- Tells a controller where a turning sample tray stands. The tray's two outer rings have 30 places each, and one home position must be recognised.
- It rides under a belt pulley on the tray's spindle, with its upper face against the pulley. The pulley has a 30 mm boss below and three M3 threads on radius 24, 120° apart.
- A slotted optical sensor reads it. The sensor's gap is 5 mm high and open from radius 53 to 61. The middle of the gap lies 0.75 mm below the pulley's face.
- Speed: 45°/s. Load: its own inertia only.
- Indoors, under a deck; 300 a year.

Thirty places call for thirty slots, one every 12°. One slot is 6 mm wide where the rest are 2 mm. At 45°/s and radius 54.5 the disc passes at 43 mm/s, so home opens the light path for 140 ms and the others for 47 ms. One sensor can tell them apart without a second track.

The disc is 1.5 mm sheet, which puts its middle exactly in the middle of the gap, with 1.75 mm free on each side. It is 118 mm across, so the rim stops 2 mm short of the gap's floor. The slots run from radius 52 to 57 and leave a closed 2 mm rim outside them, so there are no teeth to bend in handling.

A 30.4 mm bore centres it on the pulley's boss, and three 3.4 mm holes take the screws. 5052-H32 is opaque, light and doesn't rust. One laser cut makes the whole piece.

The part in CadQuery (millimetres):

```python
"""Code wheel."""

import cadquery as cq

CLEAR = {2.5: 2.9, 3: 3.4, 4: 4.5, 6: 6.6}
SHEET = 1.5
CODE_R, CODE_SLOTS = 59, 30

wheel = (
    cq.Workplane("XY", origin=(0, 0, -SHEET))
    .circle(CODE_R)
    .circle(15.2)
    .extrude(SHEET)
    .polarArray(CODE_R - 4.5, 0, 360, CODE_SLOTS)
    .rect(5, 2)
    .cutBlind(SHEET)
    .pushPoints([(CODE_R - 4.5, 0)])
    .rect(5, 6)  # home
    .cutBlind(SHEET)
    .polarArray(24, 60, 360, 3)
    .circle(CLEAR[3] / 2)
    .cutBlind(SHEET)
)

result = wheel
```
